- Number needed: 1,200 a year.
- Closes the last joint of a robot arm and carries the keys with which the user stores positions.
- Datum: joint axis Z, with z = 0 on the axis of the housing's side outlet (+X).
- Housing: about 85 mm in diameter, cut on a plane through z = 35 that rises 32° toward +X. A lip stands 2.5 mm high and 2.3 to 3.8 mm inside the outline, least at its top edge near 120 and 240°. Foam fills a 1 mm gap between the faces.
- Three posts with M3 threads end at z = 78, on a 54 mm circle at 60, 180 and 300°.
- Key board: Ø65 × 1.6, underside at z = 81, held by the same three screws. Its lead is coiled below it and must pass up through the cap with its plug.
- Key panel: Ø69.4, standing on 1 mm tape at z = 81, its top at z = 89.6.
- Gets pushed, knocked and wiped.

The posts and the key board fix a stack of 3 mm between z = 78 and 81. I fill it with a floor of 2.5 mm and three pads, 8 mm across, that stand 0.5 mm below it. The screws then clamp board, cap and post in one line, and the floor itself isn't bent.

ABS takes knocks and moulds cleanly, so the cap is one injection moulding with 2.2 mm side walls. They taper by at least 0.6° toward the top, so the core can draw out of the open end.

The recess is 70 mm across and 8 mm deep. It leaves 0.3 mm round the panel, enough for a blade, and lets the panel stand 0.6 mm proud. A 42 mm opening in the floor passes the lead and its plug, and still leaves the screw pads whole. As drawn, the wall's inside clears the housing's lip by only 0.08 mm near 120 and 240°, too little for a moulding of this size, so the cap can jam there. Before the mould is made, the wall's inside must be eased by 0.2 mm over the 2 mm next to the slanted rim; that leaves a gap of 0.28 mm and a wall of 2 mm. The lip then guides the cap on, and the three screws, with 0.2 mm of play all round in their holes, centre it. The top edge is rounded, because people push there.

The model, in build123d:

```python
"""Key cap. The cap of the arm's last joint, with a recess for the key panel and an opening for the key board's lead."""

import math
from types import SimpleNamespace as Sizes
from build123d import *

CLEARANCE = {2: 2.4, 2.5: 2.9, 3: 3.4, 6: 6.6}
BAND_W = 7.2
BAND_T = 1
LINE_W = 1.5
SUPPORT_T = 1
RUN_GAP = 0.3
SLEEVE = BAND_W + LINE_W
SPIGOT = 10
RADIAL_SCREW_AT = 3.9
RADIAL_SCREW_L = 8
TAP_REACH = 41
CAP_WALL, CAP_DRAFT, CROWN, CAP_EDGE, RECESS, CAP_FLOOR, CAP_PAD, CAP_PAD_D = 2.2, 0.6, 2.5, 1.2, 8, 2.5, 0.5, 8
GASKET_GAP = 1
OPENING = 42
GEAR_SET_IN = 3
RING_SCREW_L = 20
THREAD_IN = 5.5
WAVE_WEB = 3
WAVE_SET_IN = 1
WAVE_HEAD_ROOM = 3.5
ADAPTER_L = 12
SEAL_W = 4
WINDING = 4
REAR_WALL = 9.5
RETAINER_T = 2
POST_PCD = 54
POST_ANGLES = (60, 180, 300)
CARRIER_H = 12.4
BOARD_T = 1.6
BOARD_GAP = 12


def sin(a):
    return math.sin(math.radians(a))


def cos(a):
    return math.cos(math.radians(a))


def tan(a):
    return math.tan(math.radians(a))


def polar(r, a):
    return r * cos(a), r * sin(a)


def joint_sizes(**given):
    """One size of joint, with the heights in its stack worked out from the housing's mouth."""
    s = Sizes(**given)
    s.gear_pcd, s.seal_bore, s.hub_d = s.gear_d - 6, s.gear_d + 2, s.gear_d - 8
    s.front_bearing, s.rear_bearing, s.lip_seal = s.front_d + 12, s.rear.shaft + 12, s.front_d + 7
    s.gear_face = s.mouth + GEAR_SET_IN
    s.gear_back = s.gear_face + s.gear_l
    s.gear_heads = s.gear_face + s.ring_l + 0.5
    s.seat = s.gear_heads + s.gear_grip
    s.bulkhead = s.mouth + TAP_REACH - s.seat
    s.adapter_end = s.gear_back + ADAPTER_L
    s.stack_low = s.adapter_end + RETAINER_T + 1 + WINDING
    s.stack_high = s.stack_low + s.stack
    s.wall_low = s.stack_high + WINDING + 1
    s.wall_top = s.wall_low + REAR_WALL
    s.brake_top = s.wall_top + s.brake_h
    s.reading_board = s.brake_top + CARRIER_H
    s.drive_board = s.reading_board + BOARD_T + BOARD_GAP
    s.flange_face = s.mouth - RUN_GAP - SPIGOT
    s.ring_heads = s.gear_face + s.ring_l + THREAD_IN - RING_SCREW_L
    s.cam_face = s.gear_face + WAVE_SET_IN
    s.shaft_end = s.cam_face + SEAL_W + WAVE_HEAD_ROOM + WAVE_WEB
    s.well_d = s.ring_pcd - 10
    s.wave_pcd, s.retainer_pcd = (s.front_d + s.rear.bore) / 2, (s.front_bearing + s.stator_d - 1) / 2
    s.socket = Sizes(outer=2 * (s.band_r - BAND_T - SUPPORT_T), bore=2 * s.band_r - 10, length=SLEEVE, depth=SPIGOT, at=RADIAL_SCREW_AT, screw=3, screw_l=RADIAL_SCREW_L, count=s.ring_screws)
    return s


NARROW_END = Sizes(name="small", shaft=20, bore=16, tube=15, tube_bore=12, bearing=21)
SMALL = joint_sizes(name="small", r=43.2, band_r=41.5, mouth=-59, top=76, top_r=42, split=35, slant=32, disc_r=32,
                    gear=14, gear_d=70, gear_l=23.5, gear_screws=8, gear_grip=24, ring_d=50, ring_l=6.5, ring_pcd=44, ring_screws=8, spline_d=35.6, ring_seal=37, wave_screw=2,
                    stator_d=50, stator_bore=32, stack=12, winding_room=47, motor_r=30, rotor_bore=24, front_d=25, rear=NARROW_END, rated=10, peak=35, motor_nm=0.2, gear_g=410, stator_g=110, rotor_g=27,
                    tube_seal=26, brake_d=61, brake_h=9, brake_nm=0.3, brake_g=135, brake_screw_l=20)
KEY_CAP_TOP = 89
PANEL_R = 35


def rounded_at(face, *corners):
    """The half section with its corners (r, z, radius) rounded."""
    for r, z, radius in corners:
        face = face.fillet_2d(radius, [face.vertices().sort_by_distance((r, 0, z))[0]])
    return face


def bolt_circle(pcd, angles, z, up=True):
    """Places on a circle, with Z pointing out of the face."""
    return [Pos(*polar(pcd / 2, a), z) * Rot(0 if up else 180, 0, 0) for a in angles]


def drilled(places, d, depth):
    """Blind holes under the places, in the piece that is being built."""
    with Locations(*places):
        Cylinder(d / 2, depth, align=(Align.CENTER, Align.CENTER, Align.MAX), mode=Mode.SUBTRACT)


def barrel_radius(s, z):
    """Radius of a joint's barrel at height z over its neck."""
    end, end_r = (s.top - CROWN, s.top_r) if z > 0 else (s.mouth, s.band_r)
    return s.r - tan(CAP_DRAFT) * z - (s.r - end_r - tan(CAP_DRAFT) * end) * (z / end) ** 2


def barrel_line(s, low, high, wall=0.0):
    """The barrel's outline between two heights, or the line one wall inside it."""
    return Edge.make_spline([Vector(barrel_radius(s, z) - wall, 0, z) for z in (low + (high - low) * k / 8 for k in range(9))])


def split_plane(s, lift=0.0):
    """The slanted face between housing and cap."""
    return Plane((0, 0, s.split), x_dir=(cos(s.slant), 0, sin(s.slant)), z_dir=(-sin(s.slant), 0, cos(s.slant))).offset(lift)


def crown(top, disc_r, rim_r, opening=0):
    """The half section's corners over a cap's end, from the outside over the recess to the inside, and their roundings."""
    floor, under, knee = top - RECESS, top - RECESS - CAP_FLOOR, disc_r + 3
    points = [(knee, top), (disc_r + 0.15, top), (disc_r, floor), (opening / 2, floor), (opening / 2, under), (disc_r + CAP_WALL - 0.2, under), (disc_r + CAP_WALL, top - CAP_WALL - 0.4)]
    return points, [(rim_r, top - CROWN, CAP_EDGE), (knee, top, 6), (disc_r + 0.15, top, 0.4), (*points[-1], 1), (rim_r - CAP_WALL, top - CROWN - CAP_WALL + 0.5, 1)]


def cap_fixing(top):
    """Pads and holes for the three screws in the floor of a cap's recess."""
    with Locations(*bolt_circle(POST_PCD, POST_ANGLES, top - RECESS - 1)):
        Cylinder(CAP_PAD_D / 2, CAP_FLOOR + CAP_PAD - 1, align=(Align.CENTER, Align.CENTER, Align.MAX))
    drilled(bolt_circle(POST_PCD, POST_ANGLES, top - RECESS), CLEARANCE[3], 4)


s = SMALL
top = KEY_CAP_TOP
disc_r = PANEL_R
opening = OPENING

top, disc_r = top or s.top, disc_r or s.disc_r
outer, inner = barrel_line(s, 0, top - CROWN), barrel_line(s, 0, top - CROWN - CAP_WALL + 0.5, CAP_WALL)
points, roundings = crown(top, disc_r, (outer @ 1).X, opening)
corners = [outer @ 1, *[Vector(r, 0, z) for r, z in points], inner @ 1]
section = Face(Wire([outer, *[Edge.make_line(a, b) for a, b in zip(corners, corners[1:])], inner, Edge.make_line(inner @ 0, outer @ 0)]))
with BuildPart() as part:
    revolve(rounded_at(section, *roundings), Axis.Z)
    split(bisect_by=split_plane(s, GASKET_GAP))
    cap_fixing(top)

result = part.part
```
